Last gear in the foot drive of a toy robot; it turns the wheel axle. Heights are from the gearbox floor; the cover's face lies at 12.2.

- Axle: steel hexagon, 2.5 mm across flats, running through. The gear must drive it without play.
- Mating pinion: 10 teeth, module 0.5, 20°, profile shift +0.3, teeth from height 6.6 to 12.0. Its axis is 12.0 mm from the axle.
- The pinion's own large wheel, 18.6 mm across, turns past the axle at heights 4.2 to 6.6.
- Reduction 3.8:1.
- 0.04 N m running, 0.1 N m at most, at 148 rpm, greased.
- Nothing else on the axle sets the gear's height, so it must keep itself between floor and cover.
- 120,000 a year.

A reduction of 3.8 on 10 teeth gives 38 teeth. A shift of −0.3 balances the pinion's, so the centres stay at 0.5 × 48 / 2 = 12.0 mm. The face is 4.3 mm wide, within the pinion's length. At 0.1 N m a tooth carries 0.1 / 0.0095 = 10.5 N, or about 14 MPa at its root, which suits moulded acetal.

To hold its height the gear has a long hub that ends 0.2 mm over the floor, while its top lies 0.3 mm under the cover. The hub can't be thick, because the pinion's large wheel passes it. At 4.95 mm and slightly tapered it clears that wheel by about 0.3 mm.

The upper 6 mm of the bore is a hexagon, 0.04 mm tight on the axle. Below, it is round and free, so the axle presses in only over that length. The underside is recessed to a 2 mm web, which keeps the rim even and the teeth round.

The part in build123d (millimetres):

```python
"""Axle gear."""

import math
from build123d import *

DRAFT = 1
CORE_DRAFT = 0.7
GRIP = 0.04
AXLE = 2.5
MODULE, SHIFT, BACKLASH = 0.5, 0.3, 0.08
AXLE_TEETH = 38


def tan(degrees):
    return math.tan(math.radians(degrees))


def polar(r, degrees, at=(0, 0)):
    return at[0] + r * math.cos(math.radians(degrees)), at[1] + r * math.sin(math.radians(degrees))


def outline(corners, inset=0.0, z=0.0):
    """The closed wire through rounded corners, set in by inset. Radii that don't fit their sides shrink."""
    if sum(a[0] * b[1] - b[0] * a[1] for a, b in zip(corners, corners[1:] + corners[:1])) < 0:
        corners = corners[::-1]
    count, points = len(corners), [Vector(c[0], c[1], z) for c in corners]
    sides = [points[(k + 1) % count] - points[k] for k in range(count)]
    ways = [side.normalized() for side in sides]
    turns = [math.atan2(ways[k - 1].cross(ways[k]).Z, ways[k - 1].dot(ways[k])) for k in range(count)]
    radii = [c[2] if len(c) > 2 else 0 for c in corners]
    legs = [r * abs(math.tan(t / 2)) for r, t in zip(radii, turns)]
    fits = [min(1, 0.97 * sides[k].length / (legs[k] + legs[(k + 1) % count] + 1e-9)) for k in range(count)]
    stops = []
    for k, (a, b, turn) in enumerate(zip(ways[-1:] + ways, ways, turns)):
        corner = points[k] + Vector(0, 0, 1).cross(a + b) * (inset / (1 + a.dot(b)))
        r = max(radii[k] * min(fits[k - 1], fits[k]) - inset * math.copysign(1, turn), 0.15)
        leg = r * abs(math.tan(turn / 2))
        stops.append((corner - a * leg, corner + (b - a).normalized() * r * (1 / math.cos(turn / 2) - 1), corner + b * leg) if radii[k] else (corner,))
    edges = []
    for here, there in zip(stops, stops[1:] + stops[:1]):
        if len(here) > 1:
            edges.append(Edge.make_three_point_arc(*here))
        edges.append(Edge.make_line(here[-1], there[0]))
    return Wire(edges)


def slab(corners, z0, z1, inset=0.0, draft=DRAFT, true=None):
    """An outline drawn from z0 to z1, narrowing toward z1 by the draft; its size is true at z0, or at true."""
    if not draft:
        return Solid.extrude(Face(outline(corners, inset, z0)), (0, 0, z1 - z0))
    inset -= abs((z0 if true is None else true) - z0) * tan(draft)
    return Solid.make_loft([outline(corners, inset, z0), outline(corners, inset + abs(z1 - z0) * tan(draft), z1)], True)


def post(d, z0, z1, at=(0, 0), draft=0.0):
    """A round of diameter d at z0, narrowing toward z1 by the draft."""
    foot, high = Plane((at[0], at[1], z0), x_dir=(0.8, 0.6, 0), z_dir=(0, 0, z1 - z0)), abs(z1 - z0)
    return Solid.make_cone(d / 2, d / 2 - high * tan(draft), high, foot) if draft else Solid.make_cylinder(d / 2, high, foot)


def hexagon(flats, z0, z1, draft=0.0):
    return slab([polar(flats / math.sqrt(3), a) for a in range(0, 360, 60)], z0, z1, draft=draft)


def gear_teeth(count, shift, z0, z1):
    """A spur gear of pressure angle 20 deg; one tooth points along X."""
    pitch, involute = MODULE * count / 2, lambda a: math.tan(a) - a
    base, tip, root = pitch * math.cos(math.radians(20)), pitch + MODULE * (0.9 + shift), pitch - MODULE * (1.15 - shift)
    thick = MODULE * (math.pi / 2 + 2 * shift * tan(20)) - BACKLASH / 2
    half = lambda r: math.degrees(thick / 2 / pitch + involute(math.radians(20)) - involute(math.acos(min(base / r, 1))))
    start, edges = max(base, root), []
    for k in range(count):
        spot = lambda r, side, tooth=k: polar(r, 360 * tooth / count + side * half(r))
        for side in (-1, 1):
            edges.append(Edge.make_three_point_arc(*[spot(r, side) for r in (start, (start + tip) / 2, tip)]))
            edges += [Edge.make_line(spot(root, side), spot(start, side))] if start > root else []
        edges += [Edge.make_line(spot(tip, -1), spot(tip, 1)), Edge.make_line(spot(root, 1), spot(root, -1, k + 1))]
    return Pos(0, 0, z0) * Solid.extrude(Face(Wire(edges)), (0, 0, z1 - z0))


AXLE_GEAR_Z = (0.2, 7.6, 11.9)

foot, under, top = AXLE_GEAR_Z
with BuildPart() as gear:
    add(gear_teeth(AXLE_TEETH, -SHIFT, under, top))
    add(post(14.6, under - 0.1, top - 2, draft=DRAFT), mode=Mode.SUBTRACT)
    add(post(4.95, top - 1, foot, draft=CORE_DRAFT))
    add([hexagon(AXLE - GRIP, top - 6, top + 1), post(2.95, top - 5.99, -1, draft=-CORE_DRAFT)], mode=Mode.SUBTRACT)

result = gear.part
```
